This is one half of a welded petrol tank for a drone, the side nearer the engine. The datum is its lower outside corner: x toward the other half, y along the tank, z up.

The other half meets it edge to edge at x = 110. Flat end plates close it at y = 0 and y = 510. Their outline for the whole tank is 220 × 420 mm, with 12 mm corners. Four baffles are welded inside at 102 mm spacing, centred along y, and tie the flat sides together.

A level sender screws into a weld-on neck on top, at x = 55, y = 255. The neck's base is 54 mm across and its bore 38 mm, which must stay open into the tank.

The finished tank is tested at 24 kPa. It sits outdoors on rubber pads. One goes in each aircraft, 12 a year.

Petrol-tight seams are the risk, so the fewer the better. One sheet folded into a U makes the side, the top and the bottom, with no seam along the corners.

5052-H32 folds tightly and welds well. At 1.5 mm, the flat side between two baffles sees 0.024 MPa × 102² / (2 × 1.5²) = 55 MPa in the test, as a strip held at both edges. That stays below the roughly 90 MPa at which soft 5052 beside a weld yields.

The blank is 510 mm wide and about 627 mm long before folding. Two bends of 12 mm outside radius match the end plates' corners, so the weld gap stays even all round. The legs end at x = 110, for a butt weld to the other half. A 42 mm hole under the neck stays 2 mm clear of its bore all round. It is laser cut in the flat, well away from the bend. The outside is powder coated after welding.

The model, in OpenSCAD:

```openscad
// Inner tank half.
//
// The origin is the middle of the lower edge that meets the other half, at half the sheet's thickness; x runs away from the other half, y up and z along the tank.

$fn = 96;

TANK_X = [335, 555];
TANK_Y = [-205, 310];
TANK_H = 420;
TANK_T = 1.5;
TANK_R = 12;
TANK_END_T = 2.5;
SENDER_X = 390;
FILLER_D = 48;
eps = 1;

TANK_W = TANK_X[1] - TANK_X[0];
TANK_L = TANK_Y[1] - TANK_Y[0];
TANK_MID_X = (TANK_X[0] + TANK_X[1]) / 2;

straight = TANK_W / 2 - TANK_R;

// The whole tank's section, with corners of radius r about the bends' centres.
module section(r) {
    offset(r = r)
        translate([-straight, TANK_R - TANK_T / 2])
            square([2 * straight, TANK_H - 2 * TANK_R]);
}

module sheet() {
    linear_extrude(height = TANK_L - 2 * TANK_END_T, center = true)
        difference() {
            section(TANK_R);
            section(TANK_R - TANK_T);
            // the other half
            translate([-TANK_W, -TANK_T])
                square([TANK_W, TANK_H + 2 * TANK_T]);
        }
}

difference() {
    sheet();
    // sender port
    translate([TANK_MID_X - SENDER_X, TANK_H - TANK_T / 2 + eps, 0])
        rotate([90, 0, 0])
            cylinder(d = FILLER_D - 6, h = TANK_T + 2 * eps);
}
```
